Two cross frames of a crop-spraying drone are joined by a beam on each side, climbing 11 degrees toward the tail. Design the left one. Datum: front end of its centre line; x outboard, y along the beam, z up, in mm.

- The frames' upright webs stand 497.1 apart along y.
- At each end a tongue 72 long and 50 high reaches inside and is machined to suit the outboard wall. Front M6 threads (y, z): (15, 14), (11, -16), (39, 10), (36, -17), (64, 5), (61, -17). Rear: (497.1 - y, -z).
- Battery guide on x = -15.5, M3: (318.3, -2.8), (389.9, -1.4), (438.3, 11.6), (433.3, -13.9).
- Arm clips on x = 15.5, M3: (156.2, -21.3), (131.7, -12.6), (154.0, 11.3); (348.5, 21.2), (373.1, 12.9), (351.1, -11.4).
- Load cell on z = 30: M4 at y = 247 and 263, 9 mm cable hole at 255.
- A 15 mm cable bundle runs through.
- Upright bending 350 N m; chemical spray.
- 30,000 a year.

The beam has one section from end to end, must hold cables and must offer flat faces on three sides. A closed box extruded in 6061-T6 does all of that.

The neighbours set its width at 31 mm. I make it 60 mm high, with 3 mm side walls and 4 mm flanges, which leaves 52 mm inside for the 50 mm tongues. The full section modulus is 8,840 mm³, so 350 N m gives 40 MPa. At the 9 mm cable hole it is still only about 48 MPa, far below the alloy's yield.

The ends are sawn at 11 degrees so that they meet the upright webs squarely. Six 6.2 mm holes at each end pass the M6 screws through the outboard wall.

The small threads are tapped straight into the profile: M3 in the 3 mm walls and M4 in the 4 mm top. That gives about six turns each and saves loose nuts inside a closed box. Black anodising protects it from the spray.

The part in build123d (millimetres):

```python
"""Left beam."""

import math
from collections import namedtuple
from build123d import *

FRONT, REAR = 0, 1
ENDS, SIDES = (FRONT, REAR), (1, -1)
PITCH = {3: 0.5, 4: 0.7, 5: 0.8, 6: 1.0, 8: 1.25, 10: 1.5, 24: 3}
PIVOT = ((224, -330, 484), (238, 188, 582))
ARM_SWEEP = (-29, 43.5)
ARM_RISE = (7.5, -2.5)
HINGE_CANT = (6, -8)  # toward the fold: the front arms fold low, the rear arms high
FOLD = (116, 130)
PIVOT_OFFSET = 20
FRAME_PITCH, WEB_Y, FRAME_Z = 11, (-316, 172), 480
FRAME_TOP = 38
BEAM_X = 175
BEAM_W = 31
BEAM_H = 60
BEAM_WALL = 3
BEAM_FLANGE = 4
BEAM_BOLTS = ((15, 14), (11, -16), (39, 10), (36, -17), (64, 5), (61, -17))
CLIP_AT = (150, 355)
CLIP_FOOT = 5
CLIP_SCREWS = ((18, 13), (18, -13), (-12, 0))
CELL_H = 12
CELL_SCREWS = (-58, -42)
CELL_LEAD = -50
CELL_ALONG = 305
FRONT_CELL_Y = 36
BATTERY_AT = (0, 97, 353)
GUIDE_SCREWS = ((-100, 185), (-30, 200), (15, 222), (15, 196))
XY = Location()
XZ = Plane.XZ.location
YZ = Plane.YZ.location
Drilled = namedtuple("Drilled", "seat d start end kind")


def sin(angle):
    return math.sin(math.radians(angle))


def cos(angle):
    return math.cos(math.radians(angle))


def tan(angle):
    return math.tan(math.radians(angle))


def at(place, x=0, y=0, z=0):
    """A point of a place."""
    return (place * Pos(x, y, z)).position


def way(place, x=0, y=0, z=0):
    """A direction of a place."""
    return (at(place, x, y, z) - place.position).normalized()


def placed(origin, x_dir, z_dir):
    return Plane(origin, x_dir=x_dir, z_dir=z_dir).location


def spots(points, z=0, on=XY):
    return [on * Pos(x, y, z) for x, y in points]


def each(places, inner):
    return [a * b for a in places for b in inner]


def within(place, places):
    return [place.inverse() * p for p in places]


def corner(before, point, after, r):
    """Start, middle and end of the arc that rounds a corner."""
    if not r:
        return [point]
    a, b = (before - point).normalized(), (after - point).normalized()
    half = a.get_angle(b) / 2
    return [point + a * (r / tan(half)), point + (a + b).normalized() * (r / sin(half) - r), point + b * (r / tan(half))]


def trace(points, z=0, closed=True):
    """Lines through (x, y) or (x, y, corner radius)."""
    v = [Vector(p[0], p[1], z) for p in points]
    turns = [corner(v[k - 1], v[k], v[(k + 1) % len(v)], (*p, 0)[2]) for k, p in enumerate(points)]
    edges = []
    for turn, following in zip(turns, turns[1:] + turns[:closed]):
        if len(turn) == 3:
            edges.append(Edge.make_three_point_arc(*turn))
        if (following[0] - turn[-1]).length > 1e-6:
            edges.append(Edge.make_line(turn[-1], following[0]))
    return Wire(edges)


def sketch(points, z=0, on=XY):
    return on * Face(trace(points, z))


def profile(points):
    """The half section (radius, z) of a round piece."""
    return sketch(points, on=XZ)


def turned(points):
    return Solid.revolve(profile(points), 360, Axis.Z)


def facet(point, bearing, lean):
    """A face through a point. It looks toward the bearing (0 is +x, -90 the nose), and upward by its lean."""
    return Vector(point), Vector(cos(lean) * cos(bearing), cos(lean) * sin(bearing), sin(lean))


def across(v):
    return Vector(-v.X, v.Y, v.Z)


def holes(seats, d, start, end, kind="drill"):
    """Holes under screw seats, from start to end below each; kind is drill, ream or tap."""
    return [Drilled(seat, d, start, end, kind) for seat in seats]


def drill(rows):
    """Cuts holes as drill and tap leave them: the drill runs three pitches past a thread and ends in its point."""
    tools = []
    for seat, d, start, end, kind in rows:
        core, deep = (d - PITCH[d], end + 3 * PITCH[d]) if kind == "tap" else (d, end)
        step = [(core / 2, -end), (core / 2, -deep)] if kind == "tap" else []
        tools.append(seat * turned([(0, 0.5 - start), (d / 2, 0.5 - start), (d / 2, -end), *step, (0, -deep - 0.3 * core)]))
    add(tools, mode=Mode.SUBTRACT)


ARMS = [(end, side) for end in ENDS for side in SIDES]


def arm_axes(end, side, cant):
    """Along an arm, toward its fold, and upward."""
    along = facet((0, 0, 0), ARM_SWEEP[end], ARM_RISE[end])[1]
    level = facet((0, 0, 0), ARM_SWEEP[end] + (90, -90)[end], 0)[1]
    up = facet((0, 0, 0), ARM_SWEEP[end], ARM_RISE[end] + 90)[1]
    axes = along, level * cos(cant) - up * sin(cant), up * cos(cant) + level * sin(cant)
    return [v if side > 0 else across(v) for v in axes]


def hinge_place(end, side):
    """At the pivot, x along the arm; the arm folds anticlockwise about z."""
    along, fold, _ = arm_axes(end, side, HINGE_CANT[end])
    return placed((side * PIVOT[end][0], *PIVOT[end][1:]), along, along.cross(fold))


HINGES = [hinge_place(*arm) for arm in ARMS]
BEAM_LENGTH = (WEB_Y[REAR] - WEB_Y[FRONT]) / cos(FRAME_PITCH)
SLOPE = Pos(0, WEB_Y[FRONT], FRAME_Z) * Rot(FRAME_PITCH, 0, 0)
FRAMES = [Pos(SLOPE.position), Pos(at(SLOPE, y=BEAM_LENGTH)) * Rot(0, 0, 180)]
BEAMS = [SLOPE * Pos(s * BEAM_X, 0, 0) for s in SIDES]
BEAM_SEATS = [SLOPE * Pos(s * (BEAM_X + BEAM_W / 2), (y, BEAM_LENGTH - y)[end], (z, -z)[end]) * Rot(0, s * 90, 0) for end, s in ARMS for y, z in BEAM_BOLTS]
CELLS = each([FRAMES[FRONT] * Pos(0, FRONT_CELL_Y, FRAME_TOP), *each(BEAMS, [Pos(0, CELL_ALONG, BEAM_H / 2)])], [Rot(0, 0, 90)])
CELL_SEATS = each(CELLS, [Pos(x, 0, CELL_H) for x in CELL_SCREWS])


def clip_place(arm):
    """On a side beam, x outward and y toward the folded arm; and where that arm's tube passes."""
    end, side = ARMS[arm]
    folded = HINGES[arm] * Rot(0, 0, FOLD[end]) * Pos(0, -PIVOT_OFFSET, 0)
    along, foot = way(folded, x=1), at(SLOPE, side * (BEAM_X + BEAM_W / 2), CLIP_AT[end])
    normal = Vector(0, along.Y, along.Z).normalized()
    place = placed(foot, (side, 0, 0), normal * side)
    return place, at(place.inverse() * folded, (foot - folded.position).dot(normal) / along.dot(normal))


CLIPS = [clip_place(arm)[0] for arm in range(4)]
CLIP_SEAT = spots(CLIP_SCREWS, CLIP_FOOT, YZ)
BATTERY = Pos(BATTERY_AT)
GUIDE_X = BEAM_X - BEAM_W / 2
GUIDE_SEATS = [BATTERY * Pos(s * (GUIDE_X - 3), y, z) * Rot(0, -s * 90, 0) for s in SIDES for y, z in GUIDE_SCREWS]


def beam_holes(k):
    """Of the left (0) or right (1) side beam."""
    own = lambda seats: within(BEAMS[k], seats)
    rows = holes(own([seat for seat in BEAM_SEATS if seat.position.X * SIDES[k] > 0]), 6.2, 0, 4)
    rows += holes(own(each(CLIPS[k::2], CLIP_SEAT)), 3, CLIP_FOOT, CLIP_FOOT + 4.5, "tap") + holes(own(GUIDE_SEATS[4 * k:4 * k + 4]), 3, 3, 7.5, "tap")
    return rows + holes(own(CELL_SEATS[2 * k + 2:2 * k + 4]), 4, CELL_H, CELL_H + 5.5, "tap") + holes(own([CELLS[k + 1] * Pos(CELL_LEAD, 0, 0)]), 9, 0, 5)


k = 0

with BuildPart() as beam:
    with BuildSketch(Plane.XZ):
        RectangleRounded(BEAM_W, BEAM_H, 2)
        RectangleRounded(BEAM_W - 2 * BEAM_WALL, BEAM_H - 2 * BEAM_FLANGE, 0.5, mode=Mode.SUBTRACT)
    extrude(amount=-BEAM_LENGTH - 10)
    extrude(beam.faces().sort_by(Axis.Y)[0], 10)
    for y, side in ((0, Keep.TOP), (BEAM_LENGTH, Keep.BOTTOM)):
        split(bisect_by=Plane((0, y, 0), z_dir=(0, cos(FRAME_PITCH), -sin(FRAME_PITCH))), keep=side)
    drill(beam_holes(k))

result = beam.part
```
